The wrist of a camera arm is set by hand and must hold 0.4 Nm with plenty in reserve, without sticking when it is moved. This part lies in the 1 mm gap between the joint's two aluminium faces, each 22 mm round, which an M6 bolt through the middle squeezes together with 2,000 N. A 4 mm stop pin, 7.3 mm from the bolt's axis, is fixed in one face and crosses the gap into an arc groove 4.4 mm wide in the other, which spans half a turn. The joint runs dry, and 40 are made a year.

Aluminium on aluminium would gall, so a plastic has to do the sliding. Acetal slides dry, and its friction at rest is little higher than in motion, so the wrist starts without a jerk.

I use the whole 22 mm, because torque grows with the radius. With a mean radius of 7.8 mm and a coefficient of 0.2 the disc holds 2,000 × 0.2 × 0.0078 = 3.1 Nm, many times the load. Where the groove takes part of the face away, the pressure is about 8.5 MPa, which acetal bears.

The pin has to pass, so there is a 4.3 mm hole for it. It also keys the disc to the pin's side, and all wear falls on the other face. The bolt's hole is 6.3 mm. The disc is cut from 1 mm sheet, which already has the right thickness.

The part in build123d (millimetres):

```python
"""Wrist disc."""

from build123d import *

UP = (0, 0, 1)
ON_FLOOR, HANGING = (Align.CENTER, Align.CENTER, Align.MIN), (Align.CENTER, Align.CENTER, Align.MAX)


def at(point, axis=UP):
    """A place whose z points along axis: out of the face that a hole starts from."""
    return Plane(origin=point, z_dir=axis).location


DISC_D = 22
DISC_T = 1
DISC_STOP_R = 7.3
WRIST_PIN = (4, 12)


def bore(places, d, depth):
    """Holes from each place, against its z."""
    with Locations(*places):
        Cylinder(d / 2, depth, align=HANGING, mode=Mode.SUBTRACT)


def ring(inside, outside, height):
    with BuildPart() as part:
        Cylinder(outside / 2, height, align=ON_FLOOR)
        Hole(inside / 2)
    return part.part


def make_bend_disc():
    return ring(6.3, DISC_D, DISC_T)


with BuildPart() as disc:
    add(make_bend_disc())
    bore([at((-DISC_STOP_R, 0, DISC_T))], WRIST_PIN[0] + 0.3, DISC_T)

result = disc.part
```
